Gear housing of a valve actuator; 1,500 a year. Datum: foot plane (z 0), output axis; x toward the handwheel; mm.

- Neck below: bore 62, 4.3 deep, its mouth rebated for an O-ring 62x1.5 round the spigot; four M8 on an 80 circle, on x and y, screwed from inside, with a flat sealing ring 8x12x1 under each head.
- Output shaft: bearing 52x7, top at z 23; seal 52x7 from z -4.
- Ring gear: 155 across, z 35 to 53.
- Worm along x at y 90, z 44, thrust 660 N. Bush 18, flange face x 78; seal 22x7, outer face x 96. Cap at x -96: spigot 36x18, three M4 on 44, one lowest.
- Deck at z 63: spigots 10 across, M6, at (71,-74), (71,118), (-71,118), (-72,-52).
- Cover at z 71: 188x238 about y 22; four M5 on 175x226; 3 cord in a groove 3.6x6, midline 175.5x225.5, R14.75.
- Cable entry M20: x -63, z 51, face y -95.
- IP65; grease kept off the cables.

One casting has to hold a shaft, a crossing worm and a deck in line, and keep water out. Gravity die cast A356 gives the ribs and bosses cheaply at this volume; the seats are then machined.

Walls are 4 mm with 2 degrees of draft. The underside is stepped: a round drum takes in the carrier under the ring gear, its mouth about 1.4 mm wider all round than the ring, and the rear runs deeper, to z 16, to take in the worm's bosses. Four posts rise from the floor to the deck and are webbed to the walls, so that they stay stiff and fill well.

Bearing and seal seats share one bore through the central hub, with a land 50 mm in diameter between them. A spigot centres the foot on the neck.

A cast wall cuts off the front corner as a cable pocket, away from the grease. On the rim, machining leaves a tongue 2.6 wide and 3.6 high. In the 6 mm groove it squeezes the cord to 2.4. The cut outer edges of the rim, the foot and the worm's two bosses are broken by 0.4 mm for the fitter's hands. The rim's inner edge round the box's mouth, the tongue's top edges, the spigot's outer edge and the rim of the cable entry's spot face are broken by 0.3 mm: left sharp, they could cut the fitter's hands, the cord and the O-ring that is pushed over the spigot. The tongue keeps a flat 2.0 mm wide for the cord.

The model, in CadQuery:

```python
"""Housing."""

import math
import cadquery as cq


def polar(r, angle, about=(0, 0)):
    return (about[0] + r * math.cos(math.radians(angle)), about[1] + r * math.sin(math.radians(angle)))


SLIP = 0.05
DIE_DRAFT = 2
STOCK = 1.5  # machining stock on castings
EDGE_BREAK = 0.4  # on the castings' cut edges that a hand meets
FINE_BREAK = 0.3  # on the tongue, the spigot and the inner rims
TAP_DRILL = {2: 1.6, 2.5: 2.05, 3: 2.5, 4: 3.3, 5: 4.2, 6: 5, 8: 6.8, 10: 8.5, 12: 10.2}
CLEAR = {2: 2.4, 3: 3.4, 4: 4.5, 5: 5.5, 6: 6.6, 8: 9, 10: 11, 12: 13.5}  # ISO 273
CROSS = (0, 90, 180, 270)
THIRDS = (0, 120, 240)
RING_PCD = 80  # the four M8 into the neck
SPIGOT_D = 62
SPIGOT_H = 4
BEARING_D = 52
BEARING_W = 7
HUB_LAND = 50
WALL = 4
BOX_Y, BOX_W, BOX_L, BOX_R = 22, 171, 220, 13
STEP_H, REAR_H, REAR_Y, RIM_H, RIM_T = 30, 16, 4, 71, 4
DRUM_R, LOBE_W, LOBE_L, LOBE_Y, LOBE_R, FOOT_D = 83, 162, 82, -30, 8, 98
FOOT_ROOT, FOOT_DRAFT = 2, 5  # the foot narrows from this height down
FLANGE_W, FLANGE_L, FLANGE_R, COVER_SCREWS, LUG_R, LUG_H = 188, 238, 7, (175, 226), 6.5, 18
GUSSET_T = 3.5
GUSSET_Y = 40
GUSSET_DOWN = 22
GLAND_X, GLAND_Z, GLAND_BOSS_R, GLAND_FACE, BLIND_BOSS_R, BLIND_BOSS_Z, BLIND_BOSS_OUT = -63, 51, 16, -95, 13, 53, 1.5
WORM_Y, WORM_Z, WORM_BOSS_R, WORM_FACE, WORM_SEAT = 90, 44, 22, 96, 78
CAP_BOSS_R = 26
CAP_BORE = 36
CAP_PCD = 44
HUB_R, HUB_H, SEAL_W, FLOOR_BOSS_R, FLOOR_BOSS_H = 31, 23, 7, 10, 7
DECK_SEAT = 63
POSTS = [(71, -74), (71, 118), (-71, 118), (-72, -52)]
POST_BOSS_R = 8
POST_SPIGOT = 10
PAD_CUT, SCREW_SEAT, SCREW_RIB, GLAND_SPOT, WORM_SEAL, CAP_TAP = (26, 10, 16), 14, 48, 29, 22, 9
BAFFLE_AT, BAFFLE_TURN, BAFFLE_ROOTS = 86, 225, [(-60, -67.5, STEP_H + WALL + 3), (-43, -84, DECK_SEAT - 1)]  # the wall between grease and cable pocket
TONGUE_W = 2.6
TONGUE_H = 3.6
GROOVE_OUT = 0.75
COVER_W = 174
COVER_L = 224
COVER_R = 14
DECK_TAP = 22
WORM_BUSH = (12, 18, 8, 24, 3)
CAP_SPIGOT = WORM_FACE - WORM_SEAT


def turned(points):
    """A piece turned about Z from its (r, z) line."""
    return cq.Workplane("XZ").polyline(points).close().revolve()


def tapped(d, depth):
    """A blind thread of diameter d that goes down from z = 0, over a core that ends in the drill's point."""
    core = TAP_DRILL[d] / 2
    low = depth + 3 * (d - 2 * core)
    return turned([(0, 1), (0, -low - 0.6 * core), (core, -low), (core, -depth), (d / 2, -depth), (d / 2, 1)])


def seat(d, depth):
    """A bore that goes down from z = 0, with a lead-in."""
    return turned([(0, -depth), (d / 2, -depth), (d / 2, -0.5), (d / 2 + 0.5, 0), (0, 0)])


def drafted(profile, base, end, draft=DIE_DRAFT, edge=0):
    """The profile at height base, narrowing to height end, with that end rounded."""
    body = profile.extrude(abs(end - base), taper=draft)
    if edge:
        body = body.faces(">Z").edges().fillet(edge)
    if end < base:
        body = body.mirror("XY")
    return body.translate((0, 0, base))


def disc(r, at=(0, 0)):
    return cq.Workplane(origin=(*at, 0)).circle(r)


def plan(width, length, r, y=BOX_Y, out=0, x=0):
    """A rounded rectangle, grown by out all round."""
    shape = cq.Sketch().rect(width + 2 * out, length + 2 * out).vertices().fillet(r + out)
    return cq.Workplane(origin=(x, y, 0)).placeSketch(shape)


def lean(height, draft=DIE_DRAFT):
    return height * math.tan(math.radians(draft))


def face_at(part, axis, level, nth=1):
    """The largest flat face that lies across the axis at this level, or the nth largest."""
    k = "XYZ".index(axis)
    faces = part.faces("|" + axis).filter(lambda f: abs(f.Center().toTuple()[k] - level) < 0.01)
    return sorted(faces.vals(), key=lambda f: f.Area())[-nth]


def along_x(tool, x, y, z, way=1):
    return tool.rotate((0, 0, 0), (0, 1, 0), 90 * way).translate((x, y, z))


SIDES = (-1, 1)
CORNERS = [(s * COVER_SCREWS[0] / 2, BOX_Y + t * COVER_SCREWS[1] / 2) for s in SIDES for t in SIDES]
GUSSETS = [((0, BOX_Y + s * FLANGE_L / 2), -90 * s) for s in SIDES] + [((s * FLANGE_W / 2, BOX_Y + t * GUSSET_Y), 90 + 90 * s) for s in SIDES for t in SIDES]


def gusset(at, turn, z, height, reach):
    """A rib that stands on the flange's edge at height z and runs into the wall over height."""
    back, low_back, front = 0.5, reach + 0.3, reach + 2
    return (
        cq.Workplane(origin=(0, 0, z))
        .moveTo((back + front) / 2, 0)
        .rect(front - back, GUSSET_T)
        .workplane(offset=height)
        .moveTo((low_back + front) / 2, 0)
        .rect(front - low_back, GUSSET_T - 1.5)
        .loft()
        .rotate((0, 0, 0), (0, 0, 1), turn)
        .translate((*at, 0))
    )


def wall_boss(turn, side, z, r, inner, outer):
    """A boss on an upright wall, round below and running up into the flange; its face leans with the wall."""
    top, across, out = RIM_H - RIM_T, (*polar(1, turn + 90), 0), polar(1, turn)
    left, right = (polar(r, a, (side, z)) for a in (180 + DIE_DRAFT, -DIE_DRAFT))
    boss = (
        cq.Workplane(cq.Plane((*polar(inner, turn), 0), across, (*out, 0)))
        .moveTo(*left)
        .threePointArc((side, z - r), right)
        .lineTo(right[0] + lean(top - right[1]), top)
        .lineTo(left[0] - lean(top - left[1]), top)
        .close()
        .extrude(outer - inner + 3)
    )
    beyond = cq.Workplane(cq.Plane((*polar(outer, turn), z), across, (*out, -lean(1)))).rect(300, 300).extrude(20)
    return boss.cut(beyond)


def seal_track(width, height):
    inside = plan(COVER_W, COVER_L, COVER_R, out=GROOVE_OUT - width / 2).extrude(height)
    return plan(COVER_W, COVER_L, COVER_R, out=GROOVE_OUT + width / 2).extrude(height).cut(inside)


def housing_tiers(inset, top):
    """The box with its deeper rear, the drum and the lobes under it: the outside, or with inset the room inside."""
    under, edge = RIM_H - RIM_T, 2 if inset else 1.5
    out = lean(top - under) - inset
    rear_l = BOX_Y + BOX_L / 2 - REAR_Y
    start = STEP_H + inset + edge + 1
    return (
        drafted(plan(BOX_W, BOX_L, BOX_R, out=out), top, STEP_H + inset, edge=edge)
        .union(drafted(plan(BOX_W, rear_l, BOX_R, REAR_Y + rear_l / 2, out), top, REAR_H + inset, edge=edge))
        .union(drafted(disc(DRUM_R - inset), start, 1 + inset, edge=edge))
        .union(drafted(plan(LOBE_W, LOBE_L, LOBE_R, LOBE_Y, -inset), start, 1 + inset, edge=edge))
    )


def housing_room():
    room = housing_tiers(WALL, RIM_H + TONGUE_H + STOCK)
    room = room.cut(drafted(disc(HUB_R + 1), 0, HUB_H))
    room = room.union(drafted(disc(HUB_LAND / 2 - STOCK), HUB_H, -SPIGOT_H - STOCK))
    for a in CROSS:
        room = room.cut(drafted(disc(FLOOR_BOSS_R, polar(RING_PCD / 2, a)), 0, FLOOR_BOSS_H + 1, 3))
        rib = cq.Workplane(origin=((SCREW_RIB + DRUM_R) / 2, 0, 0)).rect(DRUM_R - SCREW_RIB, WALL)
        room = room.cut(drafted(rib, 0, FLOOR_BOSS_H + WALL).rotate((0, 0, 0), (0, 0, 1), a))
    for x, y in POSTS:
        r, way = POST_BOSS_R + lean(DECK_SEAT), (math.copysign(POST_BOSS_R, x), math.copysign(POST_BOSS_R, y) * (abs(y - BOX_Y) > BOX_L / 2 - 2 * BOX_R))
        web = plan(2 * (r + abs(way[0])), 2 * (r + abs(way[1])), r - 0.5, y + way[1], x=x + way[0])  # ties the post to the wall
        room = room.cut(drafted(web, 0, DECK_SEAT - 1))
        room = room.cut(drafted(disc(POST_BOSS_R - 0.5, (x, y)), DECK_SEAT - 1, DECK_SEAT + STOCK))
    half = WALL / 2 + lean(DECK_SEAT, 1.5)
    baffle = cq.Workplane(origin=(BAFFLE_AT, 0, 0)).rect(2 * half, 2 * 45)
    room = room.cut(drafted(baffle, 0, DECK_SEAT - 0.5, 1.5).rotate((0, 0, 0), (0, 0, 1), BAFFLE_TURN))
    for x, y, z in BAFFLE_ROOTS:
        room = room.cut(drafted(disc(3 + lean(z), (x, y)), 0, z))
    return room.cut(drafted(plan(24, 28, 4, WORM_Y, x=WORM_SEAT + 9), REAR_H, WORM_Z + 15))  # pad for the worm's bush


def housing_casting():
    under, top, wall_x, wall_y = RIM_H - RIM_T, RIM_H + TONGUE_H + STOCK, BOX_W / 2 - 3, BOX_L / 2 - BOX_Y - 3
    casting = (
        housing_tiers(0, under + 0.5)
        .union(drafted(plan(FLANGE_W, FLANGE_L, FLANGE_R, out=lean(RIM_T)), under, RIM_H + STOCK))
        .union(drafted(plan(COVER_W, COVER_L, COVER_R, out=GROOVE_OUT + TONGUE_W / 2 + 1), RIM_H + STOCK, top, 3))
        .union(drafted(disc(FOOT_D / 2), FOOT_ROOT, -1, FOOT_DRAFT))
        .union(drafted(disc(SPIGOT_D / 2 + STOCK), 0, -SPIGOT_H - STOCK, 3))
    )
    for x, y in CORNERS:
        inward = 225 if x > 0 < y else 315 if y > 0 else 135 if x > 0 else 45
        width = 2 * LUG_R - 0.6
        lug = cq.Workplane(origin=(*polar(3, inward, (x, y)), 0)).slot2D(2 * 3 + width, width, inward)
        casting = casting.union(drafted(lug, under + 0.5, RIM_H - LUG_H, edge=1.5))
    for at, turn in GUSSETS[:3] + GUSSETS[4:]:  # the cap's boss takes the place of one
        casting = casting.union(gusset(at, turn, under + 0.3, -GUSSET_DOWN, (FLANGE_W - BOX_W) / 2 + lean(GUSSET_DOWN)))
    return (
        casting.union(wall_boss(-90, GLAND_X, GLAND_Z, GLAND_BOSS_R, wall_y - 2, STOCK - GLAND_FACE))
        .union(wall_boss(-90, 0, BLIND_BOSS_Z, BLIND_BOSS_R, wall_y, BOX_L / 2 - BOX_Y + BLIND_BOSS_OUT))
        .union(wall_boss(0, WORM_Y, WORM_Z, WORM_BOSS_R, wall_x, WORM_FACE + STOCK))
        .union(wall_boss(180, -WORM_Y, WORM_Z, CAP_BOSS_R, wall_x, WORM_FACE + STOCK + 0.5))
        .cut(housing_room())
    )


FOOT_R = FOOT_D / 2 - lean(FOOT_ROOT, FOOT_DRAFT)  # where it is faced
CAP_SCREWS = [polar(CAP_PCD / 2, a + 30, (WORM_Y, WORM_Z)) for a in THIRDS]

# faced on the tongue, the spigot and the worm's bosses
faced = cq.Workplane(origin=(0, 0, -SPIGOT_H)).box(2 * WORM_FACE, 400, SPIGOT_H + RIM_H + TONGUE_H, centered=(True, True, False))
housing = housing_casting().intersect(faced)

# the joint face, which leaves the tongue
joint = plan(FLANGE_W, FLANGE_L, FLANGE_R, out=2).extrude(TONGUE_H).cut(seal_track(TONGUE_W, TONGUE_H))
housing = housing.cut(joint.translate((0, 0, RIM_H)))

# the foot, which leaves the spigot
housing = housing.cut(cq.Workplane().circle(FOOT_D / 2 + 2).circle((SPIGOT_D - SLIP) / 2).extrude(-2 * SPIGOT_H))

bore = [
    (0, -SPIGOT_H),
    (BEARING_D / 2 + 0.5, -SPIGOT_H),
    (BEARING_D / 2, -SPIGOT_H + 0.5),
    (BEARING_D / 2, SEAL_W - SPIGOT_H),
    (HUB_LAND / 2, SEAL_W - SPIGOT_H),
    (HUB_LAND / 2, HUB_H - BEARING_W),
    (BEARING_D / 2, HUB_H - BEARING_W),
    (BEARING_D / 2, HUB_H - 0.5),
    (BEARING_D / 2 + 0.5, HUB_H),
    (0, HUB_H),
]
housing = housing.cut(turned(bore))

ring = [polar(RING_PCD / 2, a) for a in CROSS]
housing = housing.cut(cq.Workplane(origin=(0, 0, FLOOR_BOSS_H)).pushPoints(ring).circle(SCREW_SEAT / 2).extrude(3))
housing = housing.cut(cq.Workplane(origin=(0, 0, FLOOR_BOSS_H)).pushPoints(ring).circle(CLEAR[8] / 2).extrude(-FLOOR_BOSS_H))

for x, y in POSTS:
    housing = (
        housing.cut(cq.Workplane(origin=(x, y, DECK_SEAT)).circle(POST_BOSS_R).extrude(2 * STOCK))
        .cut(cq.Workplane(origin=(x, y, DECK_SEAT)).circle(POST_SPIGOT / 2).extrude(-4))
        .cut(tapped(6, DECK_TAP).translate((x, y, DECK_SEAT)))
    )
housing = housing.cut(cq.Workplane(origin=(0, 0, RIM_H)).pushPoints(CORNERS).circle(5 / 2).extrude(-LUG_H))

# the seat of the worm's bush
housing = housing.cut(
    cq.Workplane(origin=(WORM_SEAT - PAD_CUT[1] / 2, WORM_Y, WORM_Z - PAD_CUT[2]))
    .slot2D(PAD_CUT[0] + PAD_CUT[1], PAD_CUT[1], 90)
    .extrude(DECK_SEAT - WORM_Z + PAD_CUT[2])
)
housing = housing.cut(cq.Workplane("YZ", origin=(WORM_FACE, WORM_Y, WORM_Z)).circle(WORM_BUSH[1] / 2).extrude(WORM_SEAT - WORM_FACE))
housing = housing.cut(along_x(seat(WORM_SEAL, SEAL_W), WORM_FACE, WORM_Y, WORM_Z))  # lip seal 12 x 22 x 7
housing = housing.cut(along_x(seat(CAP_BORE, CAP_SPIGOT), -WORM_FACE, WORM_Y, WORM_Z, -1))
for y, z in CAP_SCREWS:
    housing = housing.cut(along_x(tapped(4, CAP_TAP), -WORM_FACE, y, z, -1))

gland = (GLAND_X, GLAND_FACE, GLAND_Z)
housing = housing.cut(cq.Workplane("XZ", origin=gland).circle(GLAND_SPOT / 2).extrude(4))
housing = housing.cut(cq.Workplane("XZ", origin=gland).circle(20 / 2).extrude(-13))  # M20 x 1.5

mouth = face_at(housing, "Z", RIM_H, 2).innerWires()[0].Edges()  # the joint face inside the tongue is the smaller one
tongue, spigot = face_at(housing, "Z", RIM_H + TONGUE_H).Edges(), face_at(housing, "Z", -SPIGOT_H).outerWire().Edges()
gland_rim = housing.edges(cq.selectors.NearestToPointSelector((GLAND_X, GLAND_FACE - STOCK, GLAND_Z))).val()
housing = housing.newObject([*mouth, *tongue, *spigot, gland_rim]).chamfer(FINE_BREAK)
for axis, level in (("Z", RIM_H), ("X", WORM_FACE), ("X", -WORM_FACE)):  # the joint face and the worm's bosses
    housing = housing.newObject(face_at(housing, axis, level).outerWire().Edges()).chamfer(EDGE_BREAK)

# the foot's edge
housing = housing.cut(turned([(FOOT_R - EDGE_BREAK, 0), (FOOT_R + EDGE_BREAK, 0), (FOOT_R + EDGE_BREAK, 2 * EDGE_BREAK)]))

result = housing
```
